In a double-sided lapping machine, this gear turns five thin steel carriers from the middle; 60 are needed a year. It has 97 teeth of 12 diametral pitch and 20°, and sits on a stainless hub with a shelf of 198 diameter and a spigot of 149.89 diameter that rises 74 above it; the shelf has four M8 threads on a 172 circle. Measured from the shelf, the 0.3 mm carriers run at heights of 13 down to 8 as the plate wears, a set screw in the spigot at 9 must stay covered, another part turns 77 up, and a ring of 216 bore comes down round the gear. The drive can put 310 N m on it, and alumina slurry runs over it all day.

Abrasive and thin carrier edges wear the teeth, so they need a hard skin on a tough core: 42CrMo4, nitrided. The blank is turned and drilled. The teeth are wire-cut, which needs no cutter for this inch pitch, and the bore is ground last.

The gear is 74 high, flush with the spigot's top. That covers the set screw and stays 3 below the part that turns above. Over the teeth it measures 209.6, which leaves 3.2 all round inside the descending ring. Each tooth is thinned by 0.15 for backlash.

The bore of 150 centres it. Four M8 screws clamp it to the shelf: at 12 kN each and a friction of 0.1 they hold 4 × 12,000 × 0.1 × 0.086 = 413 N m, above the 310 asked. Their counterbores, 15 wide and 16 deep, sink the heads and leave 6.5 of steel under the tooth roots.

The model, in CadQuery:

```python
"""Sun gear. Nitrided against the slurry and the carriers' edges."""

import math
import cadquery as cq

LAP_MODULE = 25.4 / 12
SUN_TEETH = 97
SUN_Z, SUN_TOP, SUN_BORE, SUN_BOLT_R, SUN_BOLT_SUNK = 1002, 1076, 150, 86, 16
BACKLASH, ROOT_ROUND = 0.07, 0.1  # shares of the module: each tooth is thinned by one, and its root is rounded as high as the other
CLEAR = {3: 3.4, 4: 4.5, 5: 5.5, 6: 6.6, 8: 9, 10: 11, 12: 13.5}
CAP_HEAD = {4: (7, 3), 5: (8.5, 4), 6: (10, 5), 8: (13, 6), 10: (16, 8), 12: (18, 10)}  # ISO 4762: head, key
COUNTERBORE = {d: head + 2 for d, (head, _) in CAP_HEAD.items()}


def polar(r, angle):
    return r * math.cos(math.radians(angle)), r * math.sin(math.radians(angle))


def teeth(module, count):
    """Involute teeth of 20 degrees with rounded roots and one tooth on +x."""
    pressure, pitch, rounding = math.radians(20), module * count / 2, ROOT_ROUND * module
    base, backlash = pitch * math.cos(pressure), module * BACKLASH
    inner, outer = pitch - module * 1.25, pitch + module
    root = inner + rounding

    def half(r):
        roll = math.acos(min(1, base / r))
        return math.degrees((math.pi * module / 2 - backlash) / (2 * pitch) + math.tan(pressure) - pressure - math.tan(roll) + roll)

    step = 360 / count
    profile = cq.Workplane("XY").moveTo(*polar(root, -half(root)))
    for k in range(count):
        middle = k * step
        profile = (
            profile
            .threePointArc(polar(pitch, middle - half(pitch)), polar(outer, middle - half(outer)))
            .threePointArc(polar(outer, middle), polar(outer, middle + half(outer)))
            .threePointArc(polar(pitch, middle + half(pitch)), polar(root, middle + half(root)))
            .threePointArc(polar(inner, middle + step / 2), polar(root, middle + step - half(root)))
        )
    return profile.close()


high = SUN_TOP - SUN_Z

# Toothed blank with its bore, chamfered at both ends
part = (
    teeth(LAP_MODULE, SUN_TEETH)
    .extrude(high)
    .faces(">Z").workplane()
    .hole(SUN_BORE)
    .edges(cq.selectors.BoxSelector((-1, -1, -1), (1, 1, high + 1)))
    .chamfer(1)
)

# Four bolts on the diagonals
part = (
    part.faces(">Z").workplane()
    .polarArray(SUN_BOLT_R, 45, 360, 4)
    .cboreHole(CLEAR[8], COUNTERBORE[8], SUN_BOLT_SUNK)
)

result = part
```
